A robot's wrist body swings between two cheeks. On one side this part forms its journal, and two servo leads of 6 and 5 mm pass through the middle.

Take the floor of the wrist body's recess as zero, outward positive.
- The recess is 60.5 mm across and 4 deep. In its floor are a 40 mm hole for the leads and four M4 threads on a 50 mm circle.
- Ball bearing 60 x 78 x 10, between 11 and 21 mm. Its outer ring can float 1 mm in the cheek.
- The cheek runs from 6 to 22 mm. A cover leaves room up to 36 mm, and the leads turn aside under it.
- Load: 500 N across the axis. A reducer on the far side takes thrust and tilting.
- The journal must line up with that reducer's axis, which may lie a little off the recess.
- It goes in from outside, through the cheek, after the wrist body is in place.

Yearly quantity 60; dry, dusty air.

The bearing must be on the ring before it goes in, because both enter through the cheek from outside. That asks for a plain journal with a collar at its outer end.

It is turned from C45. The journal is 21 mm long, and its seat is ground to 60.02 mm for a light press fit in the bearing. A 68 mm collar, 4 mm thick, keeps the inner ring from moving outward. The 40 mm bore carries on the hole in the wrist body, so the leads meet no step.

In its 60.5 mm recess the ring can shift about a quarter of a millimetre each way. It finds its place in the bearing first and is then screwed tight. Friction holds it: four M4 at some 6 kN with 0.12 give 2.9 kN, against 500 N.

The heads are sunk 4 mm, flush with the collar. Their 8 mm counterbores leave only 1 mm of wall beside the bore, and 0.4 mm at its chamfered mouth. That is thin, but it carries no bearing load.

The model, in CadQuery:

```python
"""J5 cable ring. Z points outward from the collar's inner face; the recess's floor lies at z = -21."""

import cadquery as cq

LEAD = 0.6  # lead-in chamfer of bores, spigots and shaft ends
TIGHT = 0.02
CLEAR = {3: 3.4, 4: 4.5, 5: 5.5, 6: 6.6, 8: 9, 10: 11, 12: 13.5, 16: 17.5, 20: 22}
SINK = {3: 6.5, 4: 8, 5: 10, 6: 11, 8: 15, 10: 18, 12: 20, 16: 26, 20: 33}

J5_BEARING = (60, 78, 10)

spigot = (J5_BEARING[0] + TIGHT) / 2
flange = 68 / 2
bore = 40 / 2

# a closed (radius, z) profile, with every outer edge chamfered
CABLE_RING = [
    (bore + LEAD, -21),
    (spigot - LEAD, -21),
    (spigot, -21 + LEAD),
    (spigot, 0),
    (flange - LEAD, 0),
    (flange, LEAD),
    (flange, 4 - LEAD),
    (flange - LEAD, 4),
    (bore + LEAD, 4),
    (bore, 4 - LEAD),
    (bore, -21 + LEAD),
]

ring_ = cq.Workplane("XZ").polyline(CABLE_RING).close().revolve(360, (0, 0, 0), (0, 1, 0))

# Clearance holes for M4 screws, counterbored
ring_ = (
    ring_.faces(">Z")
    .workplane(origin=(0, 0, 4))
    .polarArray(25, 45, 360, 4)
    .cboreHole(CLEAR[4], SINK[4], 4)
)

result = ring_
```
